The belly of a walking robot has an opening, 188 × 78 mm with 12 mm corner radii, that needs a removable lid. The lid also carries the battery. Datum: the opening's centre, x forward.

The belly plate has M2 threads at x = 0 and ±72, y = ±43.5. Screw heads, 4 mm across, stand on its underside at x = ±93.9, y = ±44.3 and at x = ±100.3, y = ±37.9. The battery, 74 × 68 × 19 mm and 195 g, lies centred at x = 41. Its strap has 2 mm feet, held by M2 × 4 screws from above at x = −5.5 and 87.5, y = 0. Allow 20 N for hard landings.

Electronics above the rear part warm up and want some air. Ground clearance is scarce, so keep the lid thin. 500 a year.

A flat plate is enough, and takes the least ground clearance. The strap's screws reach 2 mm below its feet, so 2 mm of 5052 aluminium gives one diameter of M2 thread without a nut underneath. Bending doesn't ask for more: 20 N at mid-span between screws 87 mm apart, over the battery's 74 mm, gives about 9 MPa.

The plate is 194 × 96 mm and overlaps the opening by 3 mm at the ends and 9 at the sides, where its six screws sit in 2.4 mm holes. Square corners would land on the screw heads of the belly plate. A 12 mm chamfer passes them with 1.7 mm to spare and still covers the opening's rounded corners.

Three slots, 40 × 2.8 mm, let air in under the electronics at the rear. The laser cuts everything but the two threads, so the plate needs no tooling.

The model, in CadQuery:

```python
"""Hatch. x and y run from the opening's centre; z = 0 lies 22 mm above the plate's upper face, which meets the belly plate."""

import cadquery as cq

THICK = 2
M2_FREE = 2.4
SERVO_H = 40
SLOT_W = 2.8
DECK_Z = SERVO_H / 2 + THICK
WALL_SLOT_PITCH = 9
BATTERY_X = 41
STRAP_SCREW_X = 46.5
HATCH_L = 194
HATCH_W = 96
HATCH_CORNER = 12
HATCH_PITCH = (72, 87)
HATCH_VENTS, HATCH_VENT_L, HATCH_VENT_X = 3, 40, -75
STRAP_SCREWS = [(BATTERY_X + side * STRAP_SCREW_X, 0) for side in (1, -1)]
HATCH_SCREWS = [(k * HATCH_PITCH[0], side * HATCH_PITCH[1] / 2) for k in (1, 0, -1) for side in (1, -1)]

result = (
    cq.Workplane("XY", origin=(0, 0, -DECK_Z))
    .rect(HATCH_L, HATCH_W)
    .extrude(-THICK)
    .edges("|Z")
    .chamfer(HATCH_CORNER)
    .edges("|Z")
    .fillet(3)
    .pushPoints(HATCH_SCREWS)
    .hole(M2_FREE)
    .pushPoints(STRAP_SCREWS)
    .hole(2)  # M2
    .center(HATCH_VENT_X, 0)
    .rarray(WALL_SLOT_PITCH, 1, HATCH_VENTS, 1)
    .slot2D(HATCH_VENT_L, SLOT_W, 90)
    .cutBlind(-THICK)
)
```
